A holding brake grips a disc 1.8 mm thick with a 34 mm square hole (corners R6), and this hub must pass up to 11.5 Nm from the disc to the motor shaft while the disc stays free to slide along it. The shaft offers a 28 mm seat, 16 mm long between a shoulder and a bearing ring, with a 6 mm wide key that stands 2.5 mm out of it; an armature that doesn't turn, with a 41 mm bore, surrounds the hub. At assembly the hub enters the disc endwise through the brake magnet's 40 mm bore, and the disc, 73 mm across and loose among three 6.9 mm spacers on an 82 mm circle, may then hang up to 2.2 mm off centre. Backlash at the hub should stay under half a degree, and 3,000 hubs are needed a year.

The disc's square asks for four flats, and the magnet's bore limits the outside. I turn the hub from C45 to 39 mm, which passes that bore with 0.5 mm to spare all round and clears the armature by 1 mm, and mill flats at 33.94 mm.

That leaves 0.06 mm of play across the square, enough to slide. Each flat is 19.2 mm wide, so the disc turns 0.03 / 9.6 rad each way before it bears, 0.36 degrees in all.

The broached keyway reaches 16.8 mm from the axis. Under a flat only 0.17 mm of steel would remain, so it lies under a corner, where 2.4 mm is left at the thinnest behind the lead-in, and 0.7 mm at the front edge, which the key doesn't reach.

A 1.2 mm chamfer on the front end would pick up a disc that hangs 1.05 mm aside, against one spacer. It would miss by 1 mm a disc that has dropped 2.2 mm aside between two spacers, and the hub would then butt against it. So the flats have a chamfer of 2.3 mm, which with 0.03 mm of play on each side picks up a disc 2.33 mm aside. The bore's chamfer at that end is only 0.2 mm, which leaves 0.5 mm of end face; the round corners need no more than 1.2 mm. The length of 15.8 mm shuts the hub in between shoulder and bearing with 0.2 mm to spare.

The part in FreeCAD (millimetres):

```python
"""Brake hub. Flats and corners have their lead-in at the front, where the disc meets them."""

import FreeCAD as App
import Part
from FreeCAD import Vector

LEAD_IN = 0.5
BRAKE_KEY = (6, 12)
BRAKE_KEY_SUNK = 3.5
DISC_SQUARE = 34
DISC_PLAY = 0.06
BRAKE_HUB_D, BRAKE_HUB_BORE, BRAKE_HUB_L = 39, 28, 15.8  # keyed, and shut in between its shoulder and the bearing
BRAKE_HUB_FLATS, HUB_LEAD_IN = DISC_SQUARE - DISC_PLAY, 2.3  # the lead-in on the flats is more than the 2.2 that the disc can lie aside between two spacers
CORNER_LEAD_IN, BORE_EDGE = 1.2, 0.2  # at the front; the small edge at the bore leaves some end face inside the flats' lead-in


def turned(points):
    """A turned solid through corners (radius, z)."""
    corners = [Vector(r, 0, z) for r, z in points]
    face = Part.Face(Part.makePolygon(corners + corners[:1]))
    return face.revolve(Vector(0, 0, 0), Vector(0, 0, 1), 360)


def keyway_top(bore, key, sunk):
    return bore / 2 - sunk + key[0] + 0.3


def keyway(bore, key, sunk, length):
    """A hub's keyway, along +x."""
    top = keyway_top(bore, key, sunk)
    half_width = key[0] / 2 + 0.01
    return Part.makeBox(top, 2 * half_width, length, Vector(0, -half_width, 0))


r0, r1, length = BRAKE_HUB_BORE / 2, BRAKE_HUB_D / 2, BRAKE_HUB_L

hub = Part.makeBox(BRAKE_HUB_FLATS, BRAKE_HUB_FLATS, length, Vector(-BRAKE_HUB_FLATS / 2, -BRAKE_HUB_FLATS / 2, 0))
hub = hub.makeChamfer(HUB_LEAD_IN, [e for e in hub.Edges if e.CenterOfMass.z > length - 0.01])
hub = hub.common(turned([(0, 0), (r1 - LEAD_IN, 0), (r1, LEAD_IN), (r1, length - CORNER_LEAD_IN), (r1 - CORNER_LEAD_IN, length), (0, length)]))

# the corners of the square lie on the x and y axes
hub = hub.rotated(Vector(0, 0, 0), Vector(0, 0, 1), 45)

hub = hub.cut(turned([(0, 0), (r0 + LEAD_IN, 0), (r0, LEAD_IN), (r0, length - BORE_EDGE), (r0 + BORE_EDGE, length), (0, length)]))
hub = hub.cut(keyway(BRAKE_HUB_BORE, BRAKE_KEY, BRAKE_KEY_SUNK, length))

result = hub.removeSplitter()
Part.show(result)
```
